- Purpose: link a lift's screw nut to its two sliding pins and report the lowered position.
- Datum: screw axis at the nut's middle; x across, y up, z along the screw.
- Nut: barrel 16 mm across, z −7 to 7, with a flange on the z 7 side held by M3 screws at x ±12.
- Pins: a sleeve butts on each end at x ±34.8, clamped by an M5 screw on the x axis. The link sits on it at x 35 to 39.
- A Hall switch below, at x 12, needs a 3 x 2 mm magnet facing down. The camera box that holds it has its top at y −11.
- Ceiling at y 23.
- Load: up to 800 N along the screw, shared by both pins.
- Splashed with sewage; slow travel of 92 mm.
- 200 a year.

This is a short beam, pushed in the middle and held at its ends. I mill it from 6061-T6 bar in two set-ups and tap its ends in a jig.

It is 69.6 mm long, to meet the sleeves, and 14 mm thick, the length of the nut's barrel. Its underside lies at y −10, 1 mm above the camera box, which brings the magnet as close to the switch as it can safely run. The top is at y 12.

The weakest section is at the 16.05 mm bore, where 5.95 mm of the height remains. Between the nut's screws the moment is 400 N x 25 mm = 10 N m, and the section modulus is 5.95 x 14² / 6 = 194 mm³. That gives 51 MPa, far below the alloy's yield.

The M5 threads are 11.5 mm deep and end short of the M3 holes. The magnet is set in a blind seat 2 mm deep.

The model, in CadQuery:

```python
"""Crosshead. X across, Z along the screw"""

from math import radians, tan
import cadquery as cq

THREAD_PITCH = {2: 0.4, 2.5: 0.45, 3: 0.5, 4: 0.7, 5: 0.8, 6: 1, 8: 1.25, 12: 1.75, 16: 1}
TAP_DRILL = {2: 1.6, 2.5: 2.05, 3: 2.5, 4: 3.3, 5: 4.2, 6: 5, 8: 6.8, 12: 10.2, 16: 15}
DRILL_POINT = 140
LEAD_IN = 0.4
RUNNING = 0.05
MAGNET_D = 3
MAGNET_L = 2
OUTER_Y = 35
END_PLAY = 0.2
CROSSHEAD_T, CROSSHEAD_Z, NUT_D, NUT_SCREW_Y = 14, (-10, 12), 16, 12
LIFT_HOME_X = 12
SIDES = (1, -1)


def point_height(d):
    return d / 2 / tan(radians(DRILL_POINT / 2))


def tapped(d, depth):
    """A blind thread with the tap drill's hole below it."""
    core, deeper = TAP_DRILL[d], depth + 2 * THREAD_PITCH[d]
    return (
        cq.Workplane("XZ")
        .polyline([(0, 0), (d / 2, 0), (d / 2, -depth), (core / 2, -depth), (core / 2, -deeper), (0, -deeper - point_height(core))])
        .close()
        .revolve(360, (0, 0, 0), (0, 1, 0))
    )


CROSSHEAD_HALF = OUTER_Y - END_PLAY

low, high = CROSSHEAD_Z
bar = (
    cq.Workplane("XY")
    .box(2 * CROSSHEAD_HALF, high - low, CROSSHEAD_T)
    .translate((0, (low + high) / 2, 0))
    .edges("|Z")
    .fillet(1)
    .faces(">Z")
    .workplane(origin=(0, 0, 0))
    .hole(NUT_D + RUNNING)
    .faces(">Z")
    .edges(cq.selectors.RadiusNthSelector(-1))
    .chamfer(LEAD_IN)
)
for s in SIDES:
    bar = bar.cut(tapped(3, 8).translate((s * NUT_SCREW_Y, 0, CROSSHEAD_T / 2)))
    bar = bar.cut(tapped(5, 11.5).rotate((0, 0, 0), (0, 1, 0), s * 90).translate((s * CROSSHEAD_HALF, 0, 0)))

magnet_seat = (
    cq.Workplane("XZ", origin=(LIFT_HOME_X, low, 0))
    .circle((MAGNET_D + 0.1) / 2)
    .extrude(-MAGNET_L)
)

result = bar.cut(magnet_seat)
```
